- Foot of an 8.8 kg desktop robot arm; 200 a year, used indoors.
- Datum: arm axis, underside z = 0, ports toward +Y.
- Bench: M6 bolts from below at (±32, ±32), 6 mm pins at (0, ±32).
- Four Ø12 pillars at (±43, ±23), each held by an M5 cap screw from below.
- On top: computer, M2.5 at (±24.5, −36.7) and (±24.5, 21.3); resistor, M3 at (−38, 10); fan duct, M2.5 at (52.5, 20.5) and (52.5, −12.5).
- Round cover, inside Ø120.8 at z = 10, with radial M3 screws at ±X, z = 5.
- Port panel: inner face y = 45.3, lower edge z = 2.8, M3 screws at x = ±20, z = 6.5. The cover is notched below it.
- Load: 105 N m of overturning, in any direction.
- Unbolted, the upright arm must stand, its mass centre 51 mm toward +Y.

Across the diagonal, the overturning moment puts 105 / (2 × 0.0453) = 1,160 N on one bench bolt, which is easy for M6 threads through 10 mm of steel. C45 also gives the small threads a long life in service and puts about 0.8 kg at the very bottom.

The plate is a turned disc of Ø120.6, 0.1 mm clear of the cover all round. The port panel needs a flat at y = 45.3, but a disc cut off there would let the unbolted arm tip, since its mass centre lies at 51 mm. So the flat is only a step: below it a 2.5 mm toe stays round, out to 60.3 mm.

Each pillar stands in a seat 1.5 mm deep, which locates it. Its screw head sinks 5.5 mm into the underside, 0.5 mm clear of the bench, and 3 mm of steel remains between head and pillar. The panel's lower screws enter the step's face, the cover's enter the rim.

The part in FreeCAD (millimetres):

```python
"""Base plate."""

import FreeCAD as App
import Part
from FreeCAD import Vector

BASE_D = 126
INLET = (1, 4, 23.5, 5, 22)
PLATE_D, PLATE_T = 120.6, 10
TOE = 2.5  # the plate stays round under the ports, so that the upright arm stands while it is bolted down
BENCH_PITCH, BENCH_M, BENCH_DOWEL = 64, 6, 6.02  # square of the four M6 bench bolts, and distance of the two dowel holes
PILLAR_M = 5
PILLAR_SEAT, PILLAR_SINK = 12.1, 1.5
CROSS_HOLE = 10
PILLARS = [(x, y) for x in (-43, 43) for y in (-23, 23)]
PANEL_Y, PANEL_T = 45.3, 2
PANEL_SCREWS = [(x, TOE + 4) for x in (-20, 20)]
CLEAR = {2: 2.4, 2.5: 2.9, 3: 3.4, 4: 4.5, 5: 5.5}
SINK = {3: 6, 4: 7.5, 5: 9.5}  # counterbores
CARD_L = 85
CARD_Y = PANEL_Y - 0.5 - CARD_L / 2
CARD_HOLES = [(x, CARD_Y + y) for y in (-39, 19) for x in (-24.5, 24.5)]  # Raspberry Pi pattern, 58 x 49
RESISTOR_AT = (-38, 10)
DUCT_X = 51.5
DUCT_FOOT = 16.5
DUCT_SCREWS = [(DUCT_X + 1, INLET[1] + side * DUCT_FOOT) for side in (-1, 1)]


def rods(points, d, start, end):
    """Upright round bars: subtracted they are holes."""
    return [Part.makeCylinder(d / 2, end - start, Vector(x, y, start)) for x, y in points]


def bores(places, d, depth):
    """Round bars from each place (point, outward direction) inward."""
    return [Part.makeCylinder(d / 2, depth, point, outward * -1) for point, outward in places]


def block(xs, ys, zs):
    return Part.makeBox(xs[1] - xs[0], ys[1] - ys[0], zs[1] - zs[0], Vector(xs[0], ys[0], zs[0]))


RIM_SCREWS = [(Vector(side * (BASE_D / 2 - 0.15), 0, PLATE_T / 2), Vector(side, 0, 0)) for side in (1, -1)]
PANEL_PLACES = [(Vector(x, PANEL_Y + PANEL_T, z), Vector(0, 1, 0)) for x, z in PANEL_SCREWS]

half = BENCH_PITCH / 2
plate = Part.makeCylinder(PLATE_D / 2, PLATE_T)
plate = plate.makeChamfer(0.5, [e for e in plate.Edges if isinstance(e.Curve, Part.Circle)])
plate = plate.cut(block((-PLATE_D, PLATE_D), (PANEL_Y, PLATE_D), (TOE, PLATE_T)))

holes = rods([(x, y) for x in (-half, half) for y in (-half, half)], BENCH_M, 0, PLATE_T)
holes += rods([(0, -half), (0, half)], BENCH_DOWEL, 0, PLATE_T)
holes += rods(CARD_HOLES, 2.5, 0, PLATE_T)
holes += rods([RESISTOR_AT], 3, 0, PLATE_T) + rods(DUCT_SCREWS, 2.5, 0, PLATE_T)
holes += bores(RIM_SCREWS + PANEL_PLACES, 3, CROSS_HOLE)
plate = plate.cut(holes)

plate = plate.cut(rods(PILLARS, CLEAR[PILLAR_M], 0, PLATE_T))
plate = plate.cut(rods(PILLARS, SINK[PILLAR_M], 0, PILLAR_M + 0.5))
plate = plate.cut(rods(PILLARS, PILLAR_SEAT, PLATE_T - PILLAR_SINK, PLATE_T))

result = plate.removeSplitter()
Part.show(result)
```
